A leg trainer's foot plate hangs in this bracket, which tilts about the ankle axis, the datum here. It turns on 8 mm shoulder screws on both sides, and its outer faces must lie 90 mm from the middle plane. A toothed locking ring, 50 mm across, is welded outside the near face. An M6 clamp stud on the near side and an M6 stop screw on the far side each need a thread 18 mm from the axis toward the sole.

The foot plate's underside is 65 mm from the axis, on a 1 mm rubber washer. It swivels by 20 degrees each way on a 15 mm boss, and two 8 mm pegs, 25 mm above and below the boss, must end that swing. The foot can push with 150 N, 130 mm above the ankle, and only the near side is locked. Polished look, wiped daily; 1,000 a year.

Two cheeks and a back are one strip of 4 mm stainless, laser-cut and bent twice with a 12 mm inside radius. At this volume that beats a welded frame, and the cheeks' holes are drilled in line after bending.

Only the near side is locked, so the foot's 150 N × 130 mm = 19.5 N m twists the back on its way to that cheek. With 70 mm width the shear stress is 3 × 19,500 / (70 × 4²) = 52 MPa. Across the bore and slots, where 38 mm is left, it is at most about 97 MPa.

The back's inner face lies 66 mm from the axis, as plate and washer ask. It has a 15.3 mm bore for the boss and two curved slots, 8.5 mm wide, whose ends stop the pegs at 20 degrees. In each cheek, 18 mm behind the pivot, an 8.7 mm hole takes a clinch nut, since 4 mm of sheet is a short thread for a clamp used daily. The cheeks end in a 35 mm radius round the ankle.

The model, in CadQuery:

```python
"""Foot bracket."""

from math import cos, degrees, radians, sin
import cadquery as cq

SIDES = (-1, 1)
HALF_TRACK = 110  # from the middle plane, past both cheeks: how far the side outline is extruded
FOOT_SWING = 20
PIVOT_D = 8
DISC_Y = 92
CLAMP_R = 18
ANKLE_FLOAT = 2
BRACKET_T, BRACKET_W, BRACKET_BACK, BRACKET_R = 4, 70, 70, 12
SWIVEL_D = 15
SWIVEL_PEG_D = 8
SWIVEL_PEG_R = 25


def arc_slot(sketch, radius, middle, swing, width):
    def at(r, angle):
        return r * cos(radians(angle)), r * sin(radians(angle))

    inner, outer = radius - width / 2, radius + width / 2
    start, end = middle - swing, middle + swing
    return (
        sketch.moveTo(*at(inner, start))
        .threePointArc(at(inner, middle), at(inner, end))
        .tangentArcPoint(at(outer, end), relative=False)
        .threePointArc(at(outer, middle), at(outer, start))
        .tangentArcPoint(at(inner, start), relative=False)
        .close()
    )


BRACKET_HALF = DISC_Y - ANKLE_FLOAT
CLINCH_HOLE = 8.7
PEG_SLOT_W = SWIVEL_PEG_D + 0.5
PIVOT_COUNTERSINK = 0.3


def web_cutouts():
    """The swivel's bore and the slots of its stop pegs, as (y, z)."""
    sketch = cq.Workplane("YZ", origin=(-BRACKET_BACK, 0, 0)).circle(SWIVEL_D / 2 + 0.15)
    swing = FOOT_SWING - degrees((PEG_SLOT_W - SWIVEL_PEG_D) / 2 / SWIVEL_PEG_R)
    for side in SIDES:
        sketch = arc_slot(sketch, SWIVEL_PEG_R, 90 * side, swing, PEG_SLOT_W)
    return sketch


inside = (
    cq.Workplane("XY")
    .box(2 * (BRACKET_W - BRACKET_T), 2 * (BRACKET_HALF - BRACKET_T), BRACKET_W)
    .edges("|Z")
    .fillet(BRACKET_R)
)
side_outline = (
    cq.Workplane("XZ")
    .moveTo(0, BRACKET_W / 2)
    .threePointArc((BRACKET_W / 2, 0), (0, -BRACKET_W / 2))
    .lineTo(-BRACKET_BACK, -BRACKET_W / 2)
    .lineTo(-BRACKET_BACK, BRACKET_W / 2)
    .close()
    .extrude(HALF_TRACK, both=True)
)
pivot_holes = cq.Workplane("XZ").circle(PIVOT_D / 2).extrude(HALF_TRACK, both=True)
clinch_holes = cq.Workplane("XZ").center(-CLAMP_R, 0).circle(CLINCH_HOLE / 2).extrude(HALF_TRACK, both=True)

result = (
    cq.Workplane("XY")
    .box(2 * BRACKET_W, 2 * BRACKET_HALF, BRACKET_W)
    .edges("|Z")
    .fillet(BRACKET_R + BRACKET_T)
    .cut(inside)
    .intersect(side_outline)
    .cut(web_cutouts().extrude(BRACKET_T))
    .cut(pivot_holes)
    .faces("<Y or >Y")
    .edges(cq.selectors.RadiusNthSelector(0))
    .chamfer(PIVOT_COUNTERSINK)
    .cut(clinch_holes)
)
```
